One valve block distributes 160 bar oil inside an underwater crawler's dry housing; 60 a year. It stands on a 5 mm tray, with the lid 185.5 mm above. Four M8 screws at 260 x 56 hold it from below, and the tray is cut out under the nuts of the return and the pump return.

Five M27 x 2 cartridges enter from above, stand 78 proud and are 42 across. Four are four-way, with bores stepping 25, 23, 21 and 19, to depths of 30, 49, 69 and 92; from the top these are line B, pressure, line A and tank. The fifth regulates the pump's oil, with bores of 25 to 30 deep (out) and 23 to 58 (in).

Auger and lift lines leave forward, both travel pairs rearward, by M18 x 1.5 ports. Supply, return, pump feed and pump return need M27 x 2. A relief block on the rear needs lift ports 38 apart and a drain 24 below the lower. The pump takes 67 l/min and the rest 27 meanwhile, or up to 35 while the pump stands still. The machine is too heavy already.

Mass points to aluminium, and 160 bar to 6061-T6. The block is 290 x 80 x 104, sawn and milled all over.

The height follows from the valves: 92 deep plus a 12 mm floor. With 78 above, that makes 182, which leaves 3.5 under the lid. At 55 pitch the valve heads stand 13 apart. The 25 mm bores keep 30 mm between them, so the mean stress is 16 × 25 / 30 = 13 MPa.

Two 14 mm galleries, for pressure and tank, run lengthwise. Drilled from both ends, they meet in the middle valve's bore, so no hole is deeper than 137. The supply enters at the pump's valve, so the pressure gallery carries at most 35 l/min, at 3.8 m/s. The pump's return runs straight through to the tank port in a 19 mm bore. Its M27 threads leave only 4.5 mm below them, but see tank pressure. The valve cavities are bored last, so that no later drill marks their sealing steps.

CAD program (CadQuery, mm):

```python
"""Manifold."""

import math
import cadquery as cq

X, Y, Z = cq.Vector(1, 0, 0), cq.Vector(0, 1, 0), cq.Vector(0, 0, 1)
SIDES = (1, -1)  # right, left


def tapped(at, along, m, pitch, blind):
    """A blind tapped hole with its core drilled deeper than the thread."""
    return at, along, m - pitch, blind + 1.6 * pitch, m, blind


PORT_M = 18
MANIFOLD_L = 290
MANIFOLD_W = 80
MANIFOLD_H = 104
STATION = 55
LEVEL = {"tank": 18, "a": 42, "pressure": 61, "b": 80}
STATIONS = {"auger": -2 * STATION, "left": -STATION, "lift": 0, "right": STATION, "pump": 2 * STATION}
PORTS = [
    (cq.Vector(x, way * MANIFOLD_W / 2, LEVEL[level]), Y * way)
    for name, x in STATIONS.items() if name != "pump"
    for way in [1 if name in ("left", "right") else -1]
    for level in "ab"
]
LARGE_PORT_M, RETURN_X, SUPPLY_Z = 27, 88, 57
LARGE_PORTS = {
    name: (cq.Vector(x, way * MANIFOLD_W / 2, z), Y * way)
    for name, x, way, z in (
        ("pump feed", STATIONS["pump"], -1, LEVEL["b"]),
        ("pump return", RETURN_X, -1, LEVEL["tank"]),
        ("return", RETURN_X, 1, LEVEL["tank"]),
        ("supply", STATIONS["pump"], 1, SUPPLY_Z),
    )
}
LARGE_WAYS = {
    "pump feed": (14, MANIFOLD_W / 2 - 6),
    "pump return": (19, MANIFOLD_W / 2),
    "return": (19, MANIFOLD_W / 2),
    "supply": (19, MANIFOLD_W / 2 - 3),
}  # bore, depth
RELIEF_PORTS = [(cq.Vector(STATIONS["lift"], MANIFOLD_W / 2, LEVEL[level]), Y) for level in "ab"]
RELIEF_DRAIN = 6
GALLERY_ENDS = [
    (cq.Vector(s * MANIFOLD_L / 2, 0, LEVEL[level]), X * s)
    for level in ("tank", "pressure") for s in SIDES
]
MANIFOLD_SCREWS = [(s * 130, k * 28) for s in SIDES for k in SIDES]
VALVE_M, VALVE_THREAD_L, MOUTH, LEAD_IN = 27, 15, (29.4, 3.1, 15), 30
FOUR_WAY, TWO_WAY = ((25, 30), (23, 49), (21, 69), (19, 92)), ((25, 30), (23, 58))
CAVITIES = {name: TWO_WAY if name == "pump" else FOUR_WAY for name in STATIONS}
MOUTH_FOOT = MOUTH[0] / 2 - MOUTH[1] * math.tan(math.radians(MOUTH[2]))
MANIFOLD_HOLES = (
    [(p, -out, 14, MANIFOLD_L / 2 - 8) for p, out in GALLERY_ENDS]
    + [(p, -out, 12, MANIFOLD_W / 2 - 6) for p, out in PORTS + RELIEF_PORTS]
    + [(p, -out, *LARGE_WAYS[name]) for name, (p, out) in LARGE_PORTS.items()]
    + [(cq.Vector(STATIONS["lift"], MANIFOLD_W / 2, LEVEL["tank"]), -Y, RELIEF_DRAIN, MANIFOLD_W / 2 - 6)]
    + [tapped(p, -out, PORT_M, pitch=1.5, blind=14.5) for p, out in PORTS + RELIEF_PORTS + GALLERY_ENDS]
    + [tapped(p, -out, LARGE_PORT_M, pitch=2, blind=19) for p, out in LARGE_PORTS.values()]
    + [tapped(cq.Vector(x, y, 0), Z, 8, pitch=1.25, blind=18) for x, y in MANIFOLD_SCREWS]
)


def turned(points):
    """A half section in XZ, revolved about Z."""
    return cq.Workplane("XZ").polyline(points).close().revolve(360, (0, 0, 0), (0, 1, 0))


def drill(at, along, d, depth, tap=0, tap_depth=0):
    """The cutter of a drilled hole, with its point and thread."""
    points = [(0, -1)]
    if tap:
        points += [(tap / 2, -1), (tap / 2, tap_depth), (d / 2, tap_depth)]
    else:
        points += [(d / 2, -1)]
    points += [(d / 2, depth), (0, depth + 0.3 * d)]
    return turned(points).val().moved(cq.Location(cq.Plane(at, normal=along)))


def lead_in(wide, narrow):
    return (wide - narrow) / 2 / math.tan(math.radians(LEAD_IN))


def cavity(bores):
    points = [
        (0, 0),
        (MOUTH[0] / 2, 0),
        (MOUTH_FOOT, -MOUTH[1]),
        (VALVE_M / 2, VALVE_M / 2 - MOUTH_FOOT - MOUTH[1]),
        (VALVE_M / 2, -VALVE_THREAD_L),
        (bores[0][0] / 2, -VALVE_THREAD_L),
    ]
    for (wide, depth), (narrow, _) in zip(bores, bores[1:]):
        points += [(wide / 2, -depth), (narrow / 2, -depth - lead_in(wide, narrow))]
    return turned([*points, (bores[-1][0] / 2, -bores[-1][1]), (0, -bores[-1][1])])


block = cq.Workplane("XY").box(MANIFOLD_L, MANIFOLD_W, MANIFOLD_H, centered=(True, True, False))
for name, x in STATIONS.items():
    block = block.cut(cavity(CAVITIES[name]).translate((x, 0, MANIFOLD_H)))
block = block.cut(cq.Workplane("XY").newObject([drill(*hole) for hole in MANIFOLD_HOLES]))

result = block
```
